A wrist reducer is driven by a toothed belt. Its back is open and has to be closed by a cover that keeps the grease in and supports the input shaft next to the pulley.

Zero is the end face of the reducer's case; outward is positive. The case is 134 mm across, with a 110 mm bore and six M4 threads on a 124 mm circle. In the bore a carrier turns, with bolt heads that come within 0.5 mm of zero. The shaft is 25 mm. Its ball bearing, 25 × 37 × 7, is pressed on from 2 to 9 mm and has to float endwise; a 25 × 32 × 4 shaft seal follows it. The pulley begins at 16 mm. The belt pulls with up to 400 N, centred at 29 mm. Room round the cover is 146 mm across. Grease is filled from this side. 300 a year.

Register, bearing seat and seal seat must share one axis, so all three are turned in one chucking, from 6061-T6.

A 3 mm deep skirt with a 134 mm bore centres the cover on the case. Inside it the face is recessed by 1.6 mm out to 117.4 mm. The recess does two jobs: its outer wall holds the O-ring that seals on the case's face, and it leaves 2.1 mm over the turning bolt heads.

The bearing's 37 mm seat ends at 9.5 mm, which gives the outer ring 0.5 mm of float. The seal sits behind it, up to 13.5 mm. The hub ends at 15 mm, 1 mm short of the pulley.

The rim is 7 mm thick and takes the six M4 screws. The hub is thicker, which backs the bearing against the belt's pull and gives depth for an M8 × 1 taper plug, 44 mm off the axis, as the grease port.

The model, in build123d:

```python
"""J5 input cover. Shuts the J5 reducer's grease in over its carrier bolts, and bears the belt's pull"""

import math
from collections import namedtuple
from build123d import *

LEAD = 0.5  # lead-in chamfer
END_FLOAT = 0.5
PITCH = {3: 0.5, 4: 0.7, 5: 0.8, 6: 1, 8: 1.25, 10: 1.5, 12: 1.75, 16: 2}
CLEAR = {3: 3.4, 4: 4.5, 5: 5.5, 6: 6.6, 8: 9, 10: 11, 12: 13.5, 16: 17.5}
GLAND_DEPTH = 1.6
GLAND_WIDTH = 2.7
PLUG_PITCH = 1
PLUG_LENGTH = 8
Reducer = namedtuple("Reducer", "rim gap front back spigot length carrier circle count screw hub_circle hub_group hub_step hub_screw quill bore quill_end hollow ratio kg")
J5_REDUCER = Reducer(159, 5, 34, 48, 134, 60, 110, 147, 16, 6, 72, 2, 34, 10, 25, 0, 101, 0, 105, 6.3)
INPUT_BEARING, INPUT_SEAL, INPUT_SHOULDER, INPUT_COVER_T, INPUT_COVER_CIRCLE = (25, 37, 7), (25, 32, 4), 2, 7, 124
INPUT_HUB_T, J5_GREASE = 15, [(0, -44)]
CUT, CENTRE = Mode.SUBTRACT, [(0, 0)]
WAYS = {"+X": (1, 0, 0), "-X": (-1, 0, 0), "+Y": (0, 1, 0), "-Y": (0, -1, 0), "+Z": (0, 0, 1), "-Z": (0, 0, -1)}


def at(way, level, spots=CENTRE):
    """Places on a face that looks along way, each with its z out of the face."""
    k = "XYZ".index(way[1])
    return [Location(Plane((*s[:k], level, *s[k:2]), (0, 1, 0) if k == 0 else (1, 0, 0), WAYS[way])) for s in spots]


def polar(radius, angle, centre=(0, 0)):
    return centre[0] + radius * math.cos(math.radians(angle)), centre[1] + radius * math.sin(math.radians(angle))


def ring(circle, count, start=0, centre=(0, 0)):
    return [polar(circle / 2, start + 360 * k / count, centre) for k in range(count)]


def spun(profile):
    """The solid of a closed profile (diameter, z) about z."""
    return Solid.revolve(Face(Wire.make_polygon([(d / 2, 0, z) for d, z in profile])), 360, Axis.Z)


def turned(profile, axis="Z", spots=CENTRE, mode=Mode.ADD):
    add([place * spun(profile) for place in at("+" + axis, 0, spots)], mode=mode)


def sink_tool(way, level, spots, profile):
    add([place * spun([(0, 0), *profile]) for place in at(way, level, spots)], mode=CUT)


def drill_point(d, depth, tip=140):
    return [(d, -depth), (0, -depth - d / 2 * math.tan(math.radians(90 - tip / 2)))]


def drilled(way, level, spots, d, depth, tip=140):
    sink_tool(way, level, spots, [(d, 0), *drill_point(d, depth, tip)])


def tapped(way, level, spots, size, depth, pitch=None):
    pitch = pitch or PITCH[size]
    core = round(size - pitch, 1)
    sink_tool(way, level, spots, [(size, 0), (size, -depth), (core, -depth), *drill_point(core, depth + 2 * pitch)])


def grease_port(way, level, spots, size, depth):
    """The thread for a taper plug, over a passage that is too narrow for it."""
    tapped(way, level, spots, size, PLUG_LENGTH, PLUG_PITCH)
    drilled(way, level, spots, size - 2, depth)


seat, gland, (_, bearing, width), (shaft, seal, seal_width) = J5_REDUCER.spigot, J5_REDUCER.carrier + 2 + 2 * GLAND_WIDTH, INPUT_BEARING, INPUT_SEAL
shoulder = INPUT_SHOULDER + width + END_FLOAT
floor = shoulder + seal_width
with BuildPart() as cover:
    face = [(seat + 1, -3), (seat, LEAD - 3), (seat, 0), (gland, 0), (gland, GLAND_DEPTH)]
    bores = [(bearing + 1, GLAND_DEPTH), (bearing, GLAND_DEPTH + LEAD), (bearing, shoulder), (seal + 1, shoulder), (seal, shoulder + LEAD), (seal, floor), (shaft + 1, floor), (shaft + 1, INPUT_HUB_T)]
    turned([*face, *bores, (INPUT_COVER_CIRCLE - 18, INPUT_HUB_T), (INPUT_COVER_CIRCLE - 14, INPUT_COVER_T), (seat + 4, INPUT_COVER_T), (seat + 6, INPUT_COVER_T - 1), (seat + 6, -3)])
    drilled("+Z", INPUT_COVER_T, ring(INPUT_COVER_CIRCLE, 6), CLEAR[4], INPUT_COVER_T + 1)
    grease_port("+Z", INPUT_HUB_T, J5_GREASE, 8, INPUT_HUB_T)

result = cover.part
```
